A vacuum pump inside a steel cabinet blows its exhaust out through the rear skin. Design the fitting that joins the inner hose to the customer's duct.

Datum: the skin's outer face. The skin is 1 mm thick with a round 32.3 mm hole. A bought panel nut, M32 x 1.5 and 7 mm high, is available for the inside. Outside, the duct ends in a KF25 flange: 40 mm across, recess 26.2 x 2.5, back sloped at 15°. Its clamp needs free space behind the flange, and fingers must reach the clamp's screws. Don't stand out more than 40 mm. Inside, a rubber hose with a 25 mm bore ends 18 mm from the datum, and its clip sits at 32 mm.

Up to 40 m³/h of air with oil mist passes through, at 50 °C and near atmospheric pressure. 60 a year.

One turned piece can be flange, bulkhead and hose spigot, with no joint to weep oil. All its features are round and share an axis.

The KF25 flange stands 30 mm off the skin on a 28 mm neck. That leaves about 21 mm behind it for clamp and fingers. A 40 mm collar, 4 mm thick, bears on the skin and covers the hole. The M32 thread runs 12 mm inward, past skin and nut. Its relief, 2.5 mm wide, lets the nut pull the collar home.

The spigot is 25 mm across and reaches 46 mm inside the skin. The hose overlaps it by 28 mm, with the clip near the middle, and a 2 mm taper at the tip starts the hose. The bore is 24 mm in the flange and 21 mm in the spigot, which leaves a 2 mm wall. At 40 m³/h the air moves at 32 m/s there, for the first moments of pumping only.

6061 bar turns easily and doesn't rust under oily condensate.

The model, in build123d:

```python
"""Exhaust port. KF25 flange, collar, M32 x 1.5 through the skin, and a spigot for 25 mm hose.

z = 0 is the flange's face, and z runs into the cabinet; the skin's outer face lies at z = 30.
"""

import math
from functools import cache
from build123d import *

KF = {16: (30, 17.2, 20, 16), 25: (40, 26.2, 28, 24), 40: (55, 41.2, 44.5, 40)}  # ISO 2861: outside, recess, tube, bore
PORT_HOLE, SPIGOT_PLAY = {16: 19, 40: 43.5}, 0.1
EXHAUST_NECK, EXHAUST_OUT, EXHAUST_BORE, EXHAUST_THREAD, EXHAUST_THREAD_L = 26, 30, 21, (32, 1.5), 12
RELIEF = {4: (3, 1.5), 8: (6.2, 2), 32: (30, 2.5)}  # diameter and width of the undercut behind a turned thread
CUT = Mode.SUBTRACT


def across(axis, level):
    return {"X": Plane.YZ.offset(level), "Y": Plane.XZ.offset(-level), "Z": Plane.XY.offset(level)}[axis]


def prism(sketch, axis, start, end, mode=Mode.ADD):
    extrude(across(axis, min(start, end)) * sketch, amount=abs(end - start), dir=getattr(Axis, axis).direction, mode=mode)


def circles(d, *places):
    with BuildSketch() as sketch:
        with Locations(*(places or [(0, 0)])):
            Circle(d / 2)
    return sketch.sketch


def outline(*corners):
    """A polygon; a third number rounds that corner."""
    with BuildSketch() as sketch:
        Polygon(*[c[:2] for c in corners], align=None)
        for u, v, radius in (c for c in corners if len(c) == 3):
            fillet(sketch.vertices().sort_by_distance((u, v, 0))[0], radius)
    return sketch.sketch


def ring_groove(inside, wide, axis, start, end, *places):
    prism(circles(inside + 2 * wide, *places) - circles(inside, *places), axis, start, end, CUT)


def undercut(d, shoulder, way):
    """The relief between a shoulder and a thread about z that runs on that way."""
    root, wide = RELIEF[d]
    ring_groove(root, (d - root) / 2, "Z", shoulder, shoulder + way * wide)


def turned(*profile, mode=Mode.ADD):
    """A closed (r, z) profile revolved about z."""
    revolve(Plane.XZ * outline(*profile), Axis.Z, mode=mode)


@cache
def kf_stub(size, length, spigot=0):
    """A KF flange to ISO 2861 with its face on z = 0 and its tube up to length. A spigot goes into a wall as far as its shoulder."""
    outside, recess, tube, inside = (d / 2 for d in KF[size])
    back = 3 + (outside - tube) * math.tan(math.radians(15))
    with BuildPart() as stub:
        turned((inside, 2.5), (recess, 2.5), (recess, 0), (outside, 0), (outside, 3), (tube, back), (tube, length), (inside, length))
        if spigot:
            ring_groove(PORT_HOLE[size] - SPIGOT_PLAY, 2, "Z", length - spigot, length)
    return stub.part


neck, skin, end, inside, r = EXHAUST_NECK, EXHAUST_OUT, EXHAUST_OUT + EXHAUST_THREAD_L, EXHAUST_BORE / 2, EXHAUST_THREAD[0] / 2
with BuildPart() as port:
    add(kf_stub(25, neck))
    turned((12, neck), (20, neck), (20, skin), (r, skin), (r, end - 1), (r - 1, end), (12.5, end), (12.5, 74), (11.5, 76), (inside, 76), (inside, skin))
    undercut(EXHAUST_THREAD[0], skin, 1)

result = port.part
```
